The switches of a hand-carried manipulator need a housing on top of its pole, just ahead of the rear hand. Datum: centre of the housing's underside, y towards that hand.

- It stands on two clamps with flat pads, 30 mm wide and 20 long, at y −60 and y 25, each with an M8 thread.
- A cable bush enters from below at y 55: an 11.9 mm nose, 3 mm long, above a 16 mm shoulder.
- The hand's grip starts at y 93.
- The controls hang in a row from a flat lid, between y −45 and y 77. They are up to 16 mm wide, and reach 23 mm below the lid. Wires run under them.
- The lid comes off to change switches, and must seal against rain.
- The tool may be laid upside down on it: 160 N.

We build 120 a year, without dies.

At 120 a year without dies, the box is milled from one 6061 block, which leaves no seams to leak.

It is 50 × 170 × 38 mm. The length covers the row of controls with space for the lid's corner screws, and ends at y 85, 8 mm before the grip. Inside it is 35 mm deep: 23 mm for the controls and 12 mm for wires and the mounting screws' heads.

Walls of 2.5 mm and a 3 mm floor are stiff enough, since the lid passes most of the load to six posts. These stand in the corners and at the middle of the long sides, so the lid's M3 screws are at most 80 mm apart and press a gasket evenly. Each thread is 8 mm deep and blind. The posts blend into the walls with radii that an end mill can cut.

The floor has two 9 mm holes for the M8 screws and a 12 mm hole for the bush.

The part in CadQuery (millimetres):

```python
"""Control box."""

import cadquery as cq

PITCH = {2.5: 0.45, 3: 0.5, 4: 0.7, 5: 0.8, 6: 1, 8: 1.25}  # ISO 261 coarse threads
CLEAR = {2.5: 2.9, 3: 3.4, 4: 4.5, 5: 5.5, 8: 9}  # ISO 273 medium
BOX_CLAMP_Y = [3355, 3440]
BOX_Y = 3415
BOX_L = 170
BOX_W = 50
BOX_H = 38
BOX_WALL = 2.5
BOX_FLOOR = 3
BOX_POST = 5
BOX_TAP = 8
BOX_SCREWS = [(sx * (BOX_W / 2 - BOX_POST), sy * (BOX_L / 2 - BOX_POST)) for sx in (-1, 1) for sy in (-1, 0, 1)]
CONDUIT_Y = 3470
CONDUIT_NOSE_D = 12


def tap(body, points, m, depth):
    """Blind tapped holes in the top, drilled two pitches deeper than their thread."""
    top = cq.Workplane("XY", origin=(0, 0, BOX_H))
    body = body.copyWorkplane(top).pushPoints(points).hole(m - PITCH[m], depth + 2 * PITCH[m])
    return body.copyWorkplane(top).pushPoints(points).hole(m, depth)


def box_hollow():
    """The room in the control box; its corners and the middles of its sides stay as posts for the lid's screws."""
    w, l, post = BOX_W / 2 - BOX_WALL, BOX_L / 2 - BOX_WALL, 3 * BOX_POST
    side = [(w - post, -l), (w, post - l), (w, -post), (w - post / 2, -BOX_POST), (w - post / 2, BOX_POST), (w, post), (w, l - post), (w - post, l)]
    return (
        cq.Workplane("XY", origin=(0, 0, BOX_FLOOR))
        .polyline([(s * x, s * y) for s in (1, -1) for x, y in side])
        .close()
        .extrude(BOX_H)
        .edges("|Z")
        .filter(lambda e: abs(e.Center().y) < 2 * BOX_POST)
        .fillet(3)
        .edges("|Z")
        .filter(lambda e: abs(e.Center().y) > 2 * BOX_POST)
        .fillet(7)
    )


box = (
    cq.Workplane("XY")
    .box(BOX_W, BOX_L, BOX_H, centered=(True, True, False))
    .edges("|Z")
    .fillet(BOX_POST)
    .cut(box_hollow())
)
box = tap(box, BOX_SCREWS, 3, BOX_TAP)
box = (
    box.copyWorkplane(cq.Workplane("XY"))
    .pushPoints([(0, y - BOX_Y) for y in BOX_CLAMP_Y])
    .circle(CLEAR[8] / 2)
    .cutBlind(BOX_FLOOR)
    .copyWorkplane(cq.Workplane("XY"))
    .pushPoints([(0, CONDUIT_Y - BOX_Y)])
    .circle(CONDUIT_NOSE_D / 2)
    .cutBlind(BOX_FLOOR)
)

result = box
```
